Outboard half of a humanoid's right thigh. Datum: hip axis and the leg's mid-plane; y outboard, x forward, z up.

- A lid closes it at y = -11. Both must line up within a few hundredths, since the lid holds the knee's drive.
- That drive, 107 mm across, turns a crank about the hip axis. The crank's end is a 20 mm journal from y = 11.5 to 16.5, which needs a bearing here; the rod loads the crank with 8.2 kN.
- The crank's eye, 10.5 mm in radius, swings on 44 mm, its outer cheek between y = 5.5 and 11.5. It must be caught softly at 117° of knee bend, against 360 N m.
- The rod runs down to the knee, its axis 18 to 44 mm ahead of the line between the joints.
- The ankle's cable, 4 mm thick, passes the knee just behind the rod's lower eye.
- Knee axis at z = -400: the shank is 27 mm wide. Its pin, 15 mm thick, ends at y = 16.2 in an M5 thread.
- 50 a year.

The shell is milled from 7075 from its open side, 31 mm deep, with 6 mm walls, 7 mm round the hip and a 3 mm floor. Because the rod always runs ahead of the joints, so does the body.

Eleven M3 threads in the rim take the lid. Two 4.05 mm holes, 59.5 mm before and behind the hip axis, slip over dowels in the lid and keep the crank's bearing in line with its drive.

That bearing is a 20 x 23 x 5 lined bush in a boss on the floor. Beside it stands a 12 mm post, 8 mm long, for a polyurethane sleeve that catches the crank. The full torque presses with 8.2 kN, 5.25 mm from the root: 43 N m on 170 mm³, about 250 MPa, half of what the alloy yields at.

At the knee a 6 mm cheek holds the pin in a 2.2 mm pocket, with a countersunk M5 screw. Between the cheeks the rear wall ends in a wedge, the shank's last stop.

The model, in build123d:

```python
"""Right thigh shell. It is drawn with y outboard and mirrored at the end, so that in the result y points inboard."""

import functools
import math
from types import SimpleNamespace as Sizes
from build123d import *

X, Y, Z = Vector(1, 0, 0), Vector(0, 1, 0), Vector(0, 0, 1)
THIGH = 400
PITCH = {2: 0.4, 2.5: 0.45, 3: 0.5, 4: 0.7, 5: 0.8, 6: 1, 8: 1.25}
CLEARANCE = {2: 2.4, 2.5: 2.9, 3: 3.4, 4: 4.5, 5: 5.5, 6: 6.6}
SUNK_HEAD = 2.24  # ISO 10642: head over thread diameter
DOWEL_SLIP = 0.05
LEAD_IN = 0.4
# From here to LARGE: the knee drive's own sizes, which don't shape this part
NECK = 8
REAR = 13
SHIELD_FLANGE = 2
SHIELD_LAND = 3
BOARD = 1.2
OUTPUT_PLATE = 3.5
OUTPUT_SPIGOT = 1.5
CAGE = 1.2
CAGE_GAP = 0.3
ROW_GAP = 0.4
ROTOR_CUP = Sizes(rim=1.5, web=2.5, collar=0.8, ledge=1.5, gap=1)  # the magnet ring's seat; gap: the air at both ends
WAVE_SPRING = Sizes(fitted=1, free=2, width=2, newtons=40)
ENCODER = Sizes(thickness=1.5, track=4.5, between=2, gap=0.5, room=0.6, lip=0.4, step=0.5, hub=0.8, head=Vector(4, 4, 0.9))
BOARD_SEAT = Sizes(r=22.5, boss=6, height=0.4, dowel=2, dowel_x=-6, dowel_length=4)  # the board lies on two bosses, which leave the pad squeezed by a fifth
LEG_SOCKET = Sizes(name="Large drive socket", size=Vector(16, 20, 8.4), mouth=8, amps=30)  # XT60 contacts, 3.5 mm
TUBE_WALL = 0.5
LINER_WALL = 0.5


def drive_sizes(**given):
    s = Sizes(**given)
    s.dowel_hole, s.key_hole = s.dowel + DOWEL_SLIP * (len(s.dowel_angles) > 1), s.key + DOWEL_SLIP
    s.gear_top = -NECK - s.bearing[2]
    s.flange_back = s.gear_top + OUTPUT_SPIGOT
    s.planet_top = s.flange_back - OUTPUT_PLATE - CAGE_GAP - CAGE
    s.row_split = s.planet_top - s.faces[1] - ROW_GAP / 2
    s.planet_bottom = s.planet_top - sum(s.faces) - ROW_GAP
    s.web_top = round(s.planet_bottom - CAGE - CAGE_GAP, 2)
    s.web_bottom = s.web_top - s.rotor_bearing[2] - 1
    s.sun, s.planet = (s.module * teeth for teeth in s.teeth)
    s.cage_r = (s.sun + s.planet) / 2 + 2.5
    s.stack_top = s.web_bottom - ROTOR_CUP.collar
    s.stack_bottom = s.stack_top - s.stack
    s.end = REAR - s.length
    s.spring_seat = s.end + 0.5
    s.rear_bearing = s.spring_seat + WAVE_SPRING.fitted
    s.rear_shoulder = s.rear_bearing + s.rotor_bearing[2]
    s.cup_back = s.rear_shoulder + 0.5
    s.pad_top = s.end - SHIELD_FLANGE - SHIELD_LAND
    s.board_top = s.pad_top - BOARD_SEAT.height
    s.board_back = s.board_top - BOARD
    s.track_face = s.board_top + ENCODER.head.Z + ENCODER.gap
    s.tail = s.track_face + ENCODER.thickness + ENCODER.room
    s.ring_seat, s.ring_stop = s.rotor_bearing[0] - 2 * ENCODER.step, s.rear_bearing - 0.3
    s.output_track = s.tube / 2 + 0.5 + ENCODER.track / 2
    s.rotor_track = s.output_track + ENCODER.track + ENCODER.between
    s.pocket = 2 * s.rotor_track + ENCODER.track + 2
    s.liner = s.tube - 2 * TUBE_WALL
    s.bore = s.liner - 2 * LINER_WALL
    s.stator_od, s.cover_bore, s.rear_r = s.od - 12, s.od - 13, s.od / 2 - 3
    s.lead_r, s.socket_x = (s.board - s.lead) / 2 - 2, -(s.board - s.socket.size.X) / 2 + 1.5
    return s


LARGE = drive_sizes(name="Large", od=107, length=74, bearing=(70, 86, 8), neck=75, seal=82, pilot=86, mount=(4, 8, 49), out=(5, 8, 29), spigot=30,
                    dowel=6, dowel_reach=(6, 4), dowel_angles=(0, 90, 270), key=5, key_length=16, key_angle=34, cap_angle=90,
                    faces=(6.5, 7.1), module=1.25, teeth=(22, 18), planets=5, nose=16.5, peg=5, peg_r=32.5, peg_length=3, rotor_bearing=(17, 26, 5), rotor=(74, 66), stack=18, turns=3,
                    tube=13, board=88, rear_screws=6, lead=6, socket=LEG_SOCKET)
THIGH_OUTLINE = ((0, 0, 63), (-143, -170, -150), (-293, -262, -300), (1, -408, 20), (44, -410, 26), (-330, -350, 400), (560, -130, -500))
THIGH_ROOM = ((0, 0, 55), (-143, -170, -158), (-293, -262, -308), (15, -333, 7), (54, -333, 7), (560, -130, -508))
THIGH_SIZES = Sizes(half=20, seam=-11, wall=6, head_wall=7, floor=3, edge=3, fork=14, fork_top=-345, cap_end=-412, cap_x=63, lid_pocket=((34, -175, 17), (35, -316, 21)),
                    front_screws=(-47, -118, -189, -261, -333, -370), rear_screws=(-60, -110, -189, -261, -325), dowel=4, notch=5,
                    tie_holes=(-14, -94, -163, -216, -289, -351), tie_d=4)
SHANK_OUTLINE = ((0, 0, 17), (-46, -24, -26), (-9, -99, 46), (-27, -174, -30), (-597, -250, -600), (0, -400, 14), (49, -374, 8), (37, 6, 20), (28, 34, 13))
SHANK_SIZES = Sizes(half=13.5, wall=6, floor=2, edge=1.5, rod_slot=5.5, slot_z=-24, foot_slot=8.5, front_end=-338, rear_end=-372, boss=3, boss_d=86,
                    front_screws=(-10, -85, -165, -245, -325), rear_screws=(-190, -270, -350), notch=4, window=70)
KNEE_LINK = Sizes(arm=44, lever=51, pin=12, bush=14, width=10, bar=14, neck=78, eye=10.5, crank=8.5, cheek=6, post=(-9, 14, 11), hub=36, drive=LARGE)
CRANK_JOURNAL = Sizes(bush=(20, 23, 5), boss=36, cable_way=11)
KNEE_STOPS = (-17, 119)
ANKLE_LEAD_WAY = 5  # between the knee rod's eye and the stop's wedge, with the knee stretched to its stop
KNEE_BUFFER = Sizes(at=117.3, post=12, d=20, length=8, pad=16)  # catches the crank ahead of the stop; its post stands on a pad of this radius that joins the bush's boss
KNEE_PIVOT = Sizes(bush=(15, 17, 9), flange=23, gap=THIGH_SIZES.fork, pocket=2.2, screw=5)


def polar(r, degrees):
    return r * math.cos(math.radians(degrees)), r * math.sin(math.radians(degrees))


def outline(*corners):
    """A face through corners (x, y); a third number rounds the corner, or chamfers it if negative."""
    edges, ends = [], []
    for k, corner in enumerate(corners):
        p, size = Vector(corner[:2]), corner[2] if len(corner) > 2 else 0
        a, b = ((Vector(corners[(k + step) % len(corners)][:2]) - p).normalized() for step in (-1, 1))
        half = math.radians(a.get_angle(b)) / 2
        back = size / math.tan(half) if size > 0 else -size
        ends.append((p + a * back, p + b * back, p + (a + b).normalized() * (size / math.sin(half) - size) if size > 0 else None))
    for (start, end, middle), following in zip(ends, ends[1:] + ends[:1]):
        if middle is not None:
            edges.append(Edge.make_three_point_arc(start, middle, end))
        edges += [Edge.make_line(u, v) for u, v in ((start, start if middle is not None else end), (end, following[0])) if (u - v).length > 1e-6]
    return Face(Wire(edges))


def disc(r, x=0, y=0):
    return Face(Wire.make_circle(r, Plane((x, y, 0))))


def belt(circles, inset=0):
    """The face that a belt closes anticlockwise round circles (x, y, r); it passes outside those of negative radius."""
    circles = [(Vector(x, y), r - inset) for x, y, r in circles]
    spans = []
    for (a, ra), (b, rb) in zip(circles, circles[1:] + circles[:1]):
        way = (b - a).normalized().rotate(Axis.Z, math.degrees(math.asin((ra - rb) / (b - a).length)))
        spans.append((a + way.cross(Z) * ra, b + way.cross(Z) * rb, way))
    edges = []
    for (_, arrive, way), (start, end, _) in zip(spans[-1:] + spans, spans):
        if (arrive - start).length > 1e-6:
            edges.append(Edge.make_tangent_arc(arrive, way, start))
        edges.append(Edge.make_line(start, end))
    return Face(Wire(edges))


def limits_at(circles, inset, z):
    """Rear and front x of a belt outline at height z."""
    chord = belt(circles, inset).intersect(Edge.make_line((-200, z), (200, z)))
    xs = [v.X for v in chord.vertices()]
    return round(min(xs), 1), round(max(xs), 1)


def prism(face, plane, start, end, mode=Mode.ADD):
    extrude(plane.offset(start) * face, amount=end - start, dir=plane.z_dir, mode=mode)


def across(face, y0, y1, mode=Mode.ADD):
    """A side view (x, z), extruded along y."""
    prism(face, Plane.XZ, -y0, -y1, mode)


def holes(points, way, *section):
    """Cuts a half section (r, depth) in from each point; way looks out of the metal."""
    tool = Solid.revolve(Plane.XZ * outline((0, -section[0][1]), *[(r, -depth) for r, depth in section], *([(0, -section[-1][1])] if section[-1][0] else [])), 360, Axis.Z)
    add([Plane(p, z_dir=way).location * tool for p in points], mode=Mode.SUBTRACT)


def drill(points, way, d, depth):
    holes(points, way, (d / 2, 0), (d / 2, depth))


def tap(points, way, d, depth):
    """A blind thread; its core hole goes three pitches deeper and ends in the drill's point."""
    core, floor = (d - PITCH[d]) / 2, depth + 3 * PITCH[d]
    holes(points, way, (d / 2, 0), (d / 2, depth), (core, depth), (core, floor), (0, floor + core * math.tan(math.radians(20))))


def sink(points, way, d, depth):
    """Clearance and countersink for ISO 10642."""
    head, shank = SUNK_HEAD * d / 2, CLEARANCE[d] / 2
    holes(points, way, (head, 0), (shank, head - shank), (shank, depth))


def rim_screws(shape, sizes, y):
    """Screws in the middle of the wall: (point, the way to the edge)."""
    return [(Vector(limits_at(shape, sizes.wall / 2, z)[k], y, z), way) for k, way, rows in ((1, 1, sizes.front_screws), (0, -1, sizes.rear_screws)) for z in rows]


def shell_dowels(y):
    """They keep the crank's bush in line with its drive."""
    return [Vector(side * (THIGH_OUTLINE[0][2] - THIGH_SIZES.head_wall / 2), y, 0) for side in (1, -1)]


def beside_crank_eye(link, angle, distance):
    """The point (x, z) that lies so far ahead of the crank's eye, with the joint at this angle."""
    (x, z), (dx, dz) = polar(link.arm, link.lever - angle), polar(link.eye + distance, link.lever - angle - 90)
    return x + dx, z + dz


BUFFER_AT = beside_crank_eye(KNEE_LINK, KNEE_BUFFER.at, KNEE_BUFFER.d / 2)


def pivot_cheek(pivot, z, side, outside):
    """The pin's pocket, and the countersink for its screw."""
    drill([(0, side * pivot.gap, z)], -Y * side, pivot.bush[0], pivot.pocket)
    sink([(0, side * outside, z)], Y * side, pivot.screw, outside - pivot.gap)


def knee_stop():
    """The rear wall ends in a wedge between the cheeks: the shank's nose meets its front, the shank's back its underside."""
    (_, _, r), (back_x, back_z, back_r), *_, (nose_x, nose_z, nose_r) = SHANK_OUTLINE
    nose = math.degrees(math.atan2(nose_z, nose_x) + math.acos((r - nose_r) / math.hypot(nose_x, nose_z))) - KNEE_STOPS[0]
    back = math.degrees(math.atan2(back_z, back_x) - math.acos((r - back_r) / math.hypot(back_x, back_z))) + 360 - KNEE_STOPS[1]
    tip = Vector(*polar(r / math.cos(math.radians(nose - back) / 2), (nose + back) / 2)) - Y * THIGH
    front, rear = tip + Vector(*polar(22, nose - 90)), tip + Vector(*polar(30, back + 90))
    return outline((tip.X, tip.Y, 0.5), (front.X, front.Y, 3), (front.X, front.Y + 26), (rear.X, front.Y + 26), (rear.X, rear.Y))


def ankle_lead_way():
    """A hollow in the wedge, along the rod's eye and neck; the face that the shank's outer cheek meets stays whole."""
    x, z = polar(KNEE_LINK.arm, KNEE_LINK.lever - KNEE_STOPS[0])
    return belt([(x, z - THIGH, KNEE_LINK.eye + ANKLE_LEAD_WAY), (x, z - THIGH + KNEE_LINK.neck / 2, ANKLE_LEAD_WAY)])


def thigh_hollow(y0, y1):
    """The room inside the walls, and the knee's fork."""
    t, ((x, z, r), *rest) = THIGH_SIZES, THIGH_OUTLINE
    fork = outline((-60, t.fork_top), (t.cap_x - 8, t.fork_top, 7), (t.cap_x, t.fork_top - 25), (t.cap_x, t.cap_end), (100, t.cap_end), (100, -460), (-60, -460))
    for room in (belt([(x, z, r + t.wall - t.head_wall), *rest], t.wall), fork):
        across(room - knee_stop(), y0, y1, Mode.SUBTRACT)


@functools.cache
def make_left_thigh_shell():
    t, (_, seat_d, seat_depth) = THIGH_SIZES, CRANK_JOURNAL.bush
    floor = t.half - t.floor
    with BuildPart() as part:
        across(belt(THIGH_OUTLINE), t.seam, t.half)
        chamfer(part.faces().sort_by(Axis.Y)[-1].edges(), t.edge)
        thigh_hollow(t.seam, t.fork)
        across(ankle_lead_way(), t.seam, SHANK_SIZES.rod_slot, Mode.SUBTRACT)
        across(belt(THIGH_ROOM), t.fork, floor, Mode.SUBTRACT)
        across(belt([(0, 0, CRANK_JOURNAL.boss / 2), (*BUFFER_AT, KNEE_BUFFER.pad)]), t.fork, floor)
        across(disc(CRANK_JOURNAL.boss / 2), floor - seat_depth, floor)
        holes([(0, floor - seat_depth, 0)], -Y, (seat_d / 2 + LEAD_IN, 0), (seat_d / 2, LEAD_IN), (seat_d / 2, seat_depth))
        across(disc(KNEE_BUFFER.post / 2, *BUFFER_AT), t.fork - KNEE_BUFFER.length, t.fork)
        pivot_cheek(KNEE_PIVOT, -THIGH, 1, t.half)
        tap([p for p, _ in rim_screws(THIGH_OUTLINE, t, t.seam)], -Y, 3, 8.5)
        drill(shell_dowels(t.seam), -Y, t.dowel + DOWEL_SLIP, t.dowel + 1)
        drill([(limits_at(THIGH_OUTLINE, 0, z)[1] + 1, 3, z) for z in t.tie_holes], X, t.tie_d, t.head_wall + 3)
    return part.part


piece = make_left_thigh_shell()

with BuildPart() as part:
    add(mirror(piece, Plane.XZ, mode=Mode.PRIVATE))

result = part.part
```
